A slewing column, a steel tube of 139.7 mm diameter, stands welded on a round foot plate and turns with a boom that bends it forward with about 2.0 kN m and, as the boom's tip drags along a surface overhead, to either side with up to 0.3 kN m. This part braces the corner between tube and plate at the front, left and right; M12 screws sit on a 115 mm radius, 30 degrees to each side of it, and on the left the plate's edge is cut back to 131 mm from the column's axis. The joint stands in salt spray and sees the side load reverse with every sweep, and 900 pieces are needed a year.

The tube alone is stressed to only about 30 MPa. The ring weld at its foot is the likely place for a fatigue crack, because the load there changes with every sweep. A rib across that corner leads part of the bending past the weld and out toward the screws.

I laser-cut it from 9.5 mm S355, the same grade as its neighbours. It runs 100 mm up the tube and 55 mm out along the plate. Its outer end is then 125 mm from the axis, beyond the 115 mm screw circle and still 6 mm inside the cut-back edge, so one shape fits all three places.

The inner corner is cut off by 8 mm to pass over the ring weld without touching it. Over a ring weld with 5 mm legs that leaves a slit of only (8 - 5) / √2 = 2.1 mm, too narrow to paint, and salt water would rust the ring weld there. So the rib's own 5 mm fillet welds run on across the ring weld on both sides and close the slit before painting. Their legs grow there to 5 + 2 = 7 mm, because the slit takes up 2 mm of them. The model below shows the rib as it is cut, before welding. The two tips end in blunt edges 12 mm wide, because a sharp point would burn away in welding. There is nothing to machine.

CAD program (FreeCAD, mm):

```python
"""Gusset. The origin lies in the corner between the plate's top and the tube's outside, 69.85 from the column's axis; x points outward, y up."""

import FreeCAD as App
import Part
from FreeCAD import Vector

T10 = 9.53
GUSSET = (55, 100)

# The cut corner passes over the ring weld; the rib's own welds run on across it, with 7 mm legs, and close the slit
points = [(8, 0), (GUSSET[0], 0), (GUSSET[0], 12), (12, GUSSET[1]), (0, GUSSET[1]), (0, 8)]
outline = Part.makePolygon([Vector(x, y, -T10 / 2) for x, y in points + points[:1]])

result = Part.Face(outline).extrude(Vector(0, 0, T10))
Part.show(result)
```
